A roast on a grill spit seldom hangs centrally, so a 300 g steel weight is set opposite its heavy side. This arm holds the weight. It sits on the spit's M8 stud, clamped between the flat end of an 18 mm collar and a screwed handle, which leave 6 mm for it. With the handle slackened, the cook must be able to swing the arm all the way round and shift the weight's centre from 55 mm or less to 95 mm or more from the stud's axis, without the arm coming off the stud sideways. The weight has an M6 thread, is screwed on by 10 mm and locked with a 5 mm nut; its centre lies 20 mm from its threaded face. Steam and fat reach the arm. Make 20,000 a year.

A slotted flat bar would do the job, but it would need a separate threaded end. A 6 mm wire fills the clamping gap exactly, takes the M6 thread on its own end and needs only a wire bender and a threading die. I use S235, nickel and chrome plated.

The wire forms a long loop, 8.2 mm wide inside, in which the M8 stud slides freely. Its straight sides are 52 mm long, so the weight's centre moves from 101 to 49 mm from the axis. The handle squeezes both sides of the loop against the collar.

Two 30° bends bring the stem back onto the loop's centre line, so the weight hangs in line with the stud. The wire's free end turns inward and leaves less than the stud's width open, so the arm cannot slip off sideways.

The thread is 17 mm long, for 10 mm in the weight and the 5 mm nut.

The part in OpenSCAD (millimetres):

```openscad
// Weight arm. A long loop round the stud, and a threaded stem along -y. The origin is the centre of the loop's end.

$fn = 96;

ARM_D = 6;
LOOP_R = 7.1;
LOOP_L = 52;
ARM_BEND = 9;
ARM_ANGLE = 30;
ARM_STEM = 22;
ARM_TAIL = 4;
ARM_SLANT = (LOOP_R - 2 * ARM_BEND * (1 - cos(ARM_ANGLE))) / sin(ARM_ANGLE);
ARM_L = LOOP_L + 2 * ARM_BEND * sin(ARM_ANGLE) + ARM_SLANT * cos(ARM_ANGLE) + ARM_STEM;
eps = 0.01;

// [radius, angle to the left, straight that follows], from the stem on.
arm_bends = [
    [ARM_BEND, -ARM_ANGLE, ARM_SLANT],
    [ARM_BEND, ARM_ANGLE, LOOP_L],
    [LOOP_R, 180, LOOP_L],
    [ARM_BEND, ARM_ANGLE, ARM_TAIL]
];

// Rod along +y, run into its neighbours by before and after.
module straight(length, before = eps, after = eps) {
    translate([0, -before, 0])
        rotate([-90, 0, 0])
            cylinder(d = ARM_D, h = length + before + after);
}

// Rod that leaves the origin along +y and turns to the left, or to the right if angle < 0.
module bend(radius, angle) {
    mirror([angle < 0 ? 1 : 0, 0, 0])
        translate([-radius, 0, 0])
            rotate_extrude(angle = abs(angle))
                translate([radius, 0])
                    circle(d = ARM_D);
}

// Bends from number i on, each placed at the end of the one before.
module bends_from(i = 0) {
    if (i < len(arm_bends)) {
        radius = arm_bends[i][0];
        angle = arm_bends[i][1];
        feed = arm_bends[i][2];
        centre = -sign(angle) * radius;

        bend(radius, angle);
        translate([centre, 0, 0])
            rotate(angle)
                translate([-centre, 0, 0]) {
                    straight(feed, after = i < len(arm_bends) - 1 ? eps : 0);
                    translate([0, feed, 0])
                        bends_from(i + 1);
                }
    }
}

module arm() {
    translate([0, -ARM_L, 0]) {
        straight(ARM_STEM, before = 0);
        translate([0, ARM_STEM, 0])
            bends_from();
    }
}

arm();
```
